A gantry bridge runs on two profile rails, each on top of a welded steel portal. This piece lies between portal and rail. Measure from the centre of the rail's underside.

- Portal: a tube 50 mm wide with 5 mm wall and R10 edges, longer than the rail
- Rail: 20 mm wide and 740 mm long, with twelve M5 screws on its centre line, 60 mm apart, reaching 11 mm below it
- One of the two rails is set straight against a datum along its left edge, 10 mm from the centre line; the other follows. The same piece serves both.
- Running blocks pass 5.2 mm above the rail's underside, out to 22 mm on each side
- In a quick stop two blocks, 140 mm apart, push sideways with 2 kN each, in opposite directions
- The rail's seat must be flat although the portal is welded
- Yearly need: 600

Welding bends the portal, and its 5 mm wall is too thin to grind flat and still hold the rail's screws. A solid bar on top gives metal for both. I use S235 flat bar, 35 mm wide and 12 mm thick once ground, sawn to 750 mm, so 5 mm shows past each end of the rail.

It is welded on first. Then the twelve M5 holes are tapped through, which gives the screws their full 11 mm of thread, and the top is ground.

For the datum, a milled shoulder would need a thicker bar. Three 4 mm pins do the job. Their holes lie 12 mm from the centre line, that is 10 mm of half rail plus 2 mm of pin, at -300, 0 and 300 mm. They leave 3.5 mm of metal to the edge. Pins can stand 4 mm proud and still pass under the blocks. On the second rail's pad the holes stay empty, and one drawing serves both.

CAD program (OpenSCAD, mm):

```openscad
// Rail pad.

$fn = 96;
eps = 0.01;

function row(count, pitch, about = 0) =
    [for (k = [0 : count - 1]) about + (k - (count - 1) / 2) * pitch];

LEAD_IN = 0.5;
DOWEL_PRESS = 0.02;  // holes are reamed under size for a dowel
Y_GUIDE_W = 20;
Y_GUIDE_COUNT = 12;
Y_GUIDE_PITCH = 60;
Y_GUIDE_SCREW = 5;
Y_DATUM_PINS = [for (y = row(3, 300)) [-Y_GUIDE_W / 2 - 2, y]];
RAIL_PAD = [35, 12, 750];

module drill(places, d, depth) {
    for (p = places)
        translate([p[0], p[1], -depth - eps])
            cylinder(d = d, h = depth + 2 * eps);
}

module bevel(places, d, mouth) {
    depth = (mouth - d) / 2;
    for (p = places)
        translate([p[0], p[1], -depth - eps])
            cylinder(r1 = d / 2 - eps, r2 = mouth / 2 + eps, h = depth + 2 * eps);
}

// A reamed or bored hole with its lead-in.
module seat(places, d, depth) {
    drill(places, d, depth);
    bevel(places, d, d + 2 * LEAD_IN);
}

difference() {
    translate([-RAIL_PAD[0] / 2, -RAIL_PAD[2] / 2, -RAIL_PAD[1]])
        cube([RAIL_PAD[0], RAIL_PAD[2], RAIL_PAD[1]]);
    drill([for (y = row(Y_GUIDE_COUNT, Y_GUIDE_PITCH)) [0, y]], Y_GUIDE_SCREW, RAIL_PAD[1]);
    seat(Y_DATUM_PINS, 4 - DOWEL_PRESS, RAIL_PAD[1]);
}
```
